The propellers of a toy quadcopter are spare parts, changed by the customer with a small screwdriver. This piece stays on the rotor shaft and carries the propeller.

Heights from the ground:
- Shaft: 1.47 mm across up to 69.05 mm, then a 1.40 mm knurled end up to 73 mm.
- Upper bush: 4 mm flange, top at 66.7 mm. Leave 0.15 mm above it, with the shaft midway in its end float of 0.3 mm (the gear has the other 0.15 mm under the lower bush); the piece also stops the shaft from dropping.
- Propeller hub: foot at 67.8 mm. Its socket is 4.5 mm round with 3.7 mm across two flats, up to 69.85 mm; above that a round bore narrows from 3.42 mm to 3.25 mm at 77 mm, where it ends.
- Propeller screw: 1.4 mm thread-forming, 4 mm long, head seated at 78 mm.
- Torque up to 9 mN·m with the rotor blocked, pull 0.4 N, repeated changes of propeller.
- 400,000 a year.

Torque and pull are kept apart. A key at the foot, 4.3 mm round with flats 3.5 mm apart, turns the propeller, and the screw only holds it down. The key is 2.8 mm high, of which 1.85 mm lies inside the hub.

Above it a round stem, which tapers from 3.28 mm to 3.1 mm as the hub's bore does, centres the hub and ends at 77 mm, where the hub's bore ends too. The screw clamps the hub against that face.

The bore has three steps. It fits the smooth shaft, which supports it against bending, and runs on to 69.35 mm, 0.3 mm past the shaft's step. It then grips the knurl with 0.08 mm of interference, and narrows to a 1.1 mm pilot for the screw. The screw's tip stops at 74 mm, 1 mm above the shaft.

Acetal is tough enough for a press fit and for a thread that is used again, and it slides well on the bronze flange. The key's foot shows below the hub, so the mould's gate goes there.

The part in FreeCAD (millimetres):

```python
"""Drive collar. Pressed on the shaft's knurl against a shim, which sets the end float; the propeller's screw goes into its top."""

import math
import FreeCAD as App
import Part
from FreeCAD import Vector

PIN_DRAFT = 0.7
PILOT_D = 1.1
HUB_D = 6.4
PROP_SCREW_Z = 78
BUSH_BORE = 1.5
BUSH_FLANGE_H = 0.5
SHAFT_D = BUSH_BORE - 0.03
SHAFT_END_D = 1.4
SHAFT_TOP = 73
TUBE_TOP = 66.2
END_FLOAT = 0.3
COLLAR_Z, COLLAR_D, COLLAR_KEY, COLLAR_TOP = TUBE_TOP + BUSH_FLANGE_H + END_FLOAT / 2, 3.1, (4.3, 3.5, 2.8), PROP_SCREW_Z - 1
JOURNAL_TOP = COLLAR_Z + 2.2
KNURL_PRESS = 0.08
LEAD_IN = 30


def post(z0, z1, d, draft=PIN_DRAFT):
    """Round post or pin along Z, d across at z1 and growing toward z0 by the draft."""
    base = Vector(0, 0, z0)
    if draft:
        root = d + 2 * (z1 - z0) * math.tan(math.radians(draft))
        return Part.makeCone(root / 2, d / 2, z1 - z0, base)
    return Part.makeCylinder(d / 2, z1 - z0, base)


def drive_key():
    """The two flats by which the collar drives the propeller."""
    d, width, height = COLLAR_KEY
    barrel = Part.makeCylinder(d / 2, height, Vector(0, 0, COLLAR_Z))
    flats = Part.makeBox(width, HUB_D, height, Vector(-width / 2, -HUB_D / 2, COLLAR_Z))
    return barrel.common(flats)


collar = drive_key().fuse(post(COLLAR_Z + COLLAR_KEY[2], COLLAR_TOP, COLLAR_D)).removeSplitter()
top_edges = [e for e in collar.Edges if abs(e.BoundBox.ZMin - COLLAR_TOP) < 0.01]
collar = collar.makeChamfer(0.3, top_edges)
collar = collar.cut(post(COLLAR_Z, COLLAR_TOP, PILOT_D, 0))
collar = collar.cut(post(COLLAR_Z, SHAFT_TOP + END_FLOAT, SHAFT_END_D - KNURL_PRESS, 0))
collar = collar.cut(post(COLLAR_Z, JOURNAL_TOP + END_FLOAT, SHAFT_D, 0))
collar = collar.cut(post(COLLAR_Z, COLLAR_Z + 0.3, SHAFT_D, LEAD_IN))

result = collar.removeSplitter()
Part.show(result)
```
